The wheel in question takes the drive in the third of four servo gear stages and passes it to the pinion that it sits on, about 2 N m at stall. Take the pinion's shoulder as z = 0.

Above the shoulder the pinion has stub teeth (module 0.5, 11 teeth, shift +0.4) cut down to 5.8 mm over their tips, up to z = 1.55. The driving pinion is 9.45 mm away: module 0.4, 10 teeth, shift +0.4, with teeth from z = -3.15 to 2.5. The ratio is 3.7:1 and the tooth force 264 N.

Overhead, the ceiling is at z = 2.75. A fixed boss on the axis, 6.2 mm across, comes down to z = 1.8, and the bush in it to 1.65. On the far side, 11.1 mm from the axis, stands a 6.6 mm shaft; a gear below it ends at z = -0.25. Everything runs in grease. Yearly need: 3,000.

Ten teeth at 3.7:1 make 37 here, and the 9.45 mm centres then call for a shift of -0.275. The tips come to 15.38 mm, which passes the neighbouring shaft with about 0.1 mm of air.

The wheel fills the height it has, 2.5 mm, because 264 N on module 0.4 teeth needs face width. That top face would hit the boss, so it has a recess 6.6 mm across and 0.95 mm deep. The boss enters with 0.2 mm of clearance all round.

Under the recess 1.55 mm remains to grip the stub. A round press fit that short is a poor way to carry 2 N m, so the hole is broached to the stub's own tooth form. It grips the tips by 0.02 mm, and the flanks take the torque. The hole stops at the base circle, clear of the stub's root fillets.

It is stainless 420, turned, broached, hobbed and hardened to 53 HRC.

The part in CadQuery (millimetres):

```python
"""Third wheel. With its recessed face at z = 0."""

import math
import cadquery as cq


class Gear:
    def __init__(self, module, teeth, shift):
        self.module, self.teeth, self.shift = module, teeth, shift


PRESSURE_ANGLE = 20
FIRST_PINION = Gear(0.3, 13, 0.25)
SECOND_PINION, THIRD_WHEEL = Gear(0.4, 10, 0.4), Gear(0.4, 37, -0.275)
THIRD_PINION = Gear(0.5, 11, 0.4)
BACKLASH = 0.01  # off each tooth's thickness; with the bores' play, 0.5 degrees at the output
EDGE_BREAK = 0.1


def tip_d(gear):
    return gear.module * (gear.teeth + 2 + 2 * gear.shift)


def root_d(gear):
    return gear.module * (gear.teeth - 2.5 + 2 * gear.shift)


def base_d(gear):
    return gear.module * gear.teeth * math.cos(math.radians(PRESSURE_ANGLE))


PRESS, LIGHT_PRESS = 0.02, 0.01  # interference on a diameter, between a pinion's stub tips and its wheel
THIRD_STUB_D = 5.8
STUB_PRESS = {FIRST_PINION: LIGHT_PRESS, SECOND_PINION: PRESS, THIRD_PINION: PRESS}  # on the stubs' ground tips; the thin first pinion takes less, and so keeps its running play
THIRD_WHEEL_T = 2.5
THIRD_RECESS_D, THIRD_RECESS_DEPTH = 6.6, 0.95  # the roof's pin boss reaches into the third wheel


def flank(gear, radius, thinner):
    """Half the angle that a tooth takes at this radius."""
    pressure = math.radians(PRESSURE_ANGLE)
    base = gear.module * gear.teeth / 2 * math.cos(pressure)
    roll = math.acos(base / max(radius, base))
    thick = math.pi / 2 + 2 * gear.shift * math.tan(pressure) - thinner / gear.module
    return thick / gear.teeth + math.tan(pressure) - pressure - math.tan(roll) + roll


def toothed(gear, inside, outside, thinner=BACKLASH):
    """A gear's outline between the diameters inside and outside, with a tooth on +x."""
    root, tip, pitch = inside / 2, outside / 2, 2 * math.pi / gear.teeth
    foot = max(root, base_d(gear) / 2)
    middle = foot + 0.4 * (tip - foot)
    at_foot, at_middle, at_tip = [flank(gear, r, thinner) for r in (foot, middle, tip)]
    polar = lambda r, a: (r * math.cos(a), r * math.sin(a))
    outline = cq.Workplane("XY").moveTo(*polar(root, -at_foot))
    for k in range(gear.teeth):
        a = k * pitch
        if foot > root:
            outline = outline.lineTo(*polar(foot, a - at_foot))
        outline = (
            outline.threePointArc(polar(middle, a - at_middle), polar(tip, a - at_tip))
            .threePointArc(polar(tip, a), polar(tip, a + at_tip))
            .threePointArc(polar(middle, a + at_middle), polar(foot, a + at_foot))
        )
        if foot > root:
            outline = outline.lineTo(*polar(root, a + at_foot))
        outline = outline.threePointArc(polar(root, a + pitch / 2), polar(root, a + pitch - at_foot))
    return outline.close()


def stub_socket(pinion, stub_d):
    """The broached hole that grips a pinion's stub teeth by their tips; its flanks are size on size, and end at the base circle, clear of the hobbed root fillets."""
    return toothed(pinion, base_d(pinion), stub_d - STUB_PRESS[pinion])


def rim(gear, z0, z1):
    """The tips of a gear blank from z0 to z1, with both edges broken."""
    r = tip_d(gear) / 2
    return [(r - EDGE_BREAK, z0), (r, z0 + EDGE_BREAK), (r, z1 - EDGE_BREAK), (r - EDGE_BREAK, z1)]


def build_flat_wheel(gear, thickness, pinion, stub_d):
    return (
        cq.Workplane("XZ")
        .polyline([(0, 0), *rim(gear, 0, thickness), (0, thickness)])
        .close()
        .revolve(360, (0, 0, 0), (0, 1, 0))
        .intersect(toothed(gear, root_d(gear), tip_d(gear) + 0.02).extrude(thickness))
        .cut(stub_socket(pinion, stub_d).extrude(thickness))
    )


wheel = build_flat_wheel(THIRD_WHEEL, THIRD_WHEEL_T, THIRD_PINION, THIRD_STUB_D)
recess = cq.Workplane("XY").circle(THIRD_RECESS_D / 2).extrude(THIRD_RECESS_DEPTH)

result = wheel.cut(recess)
```
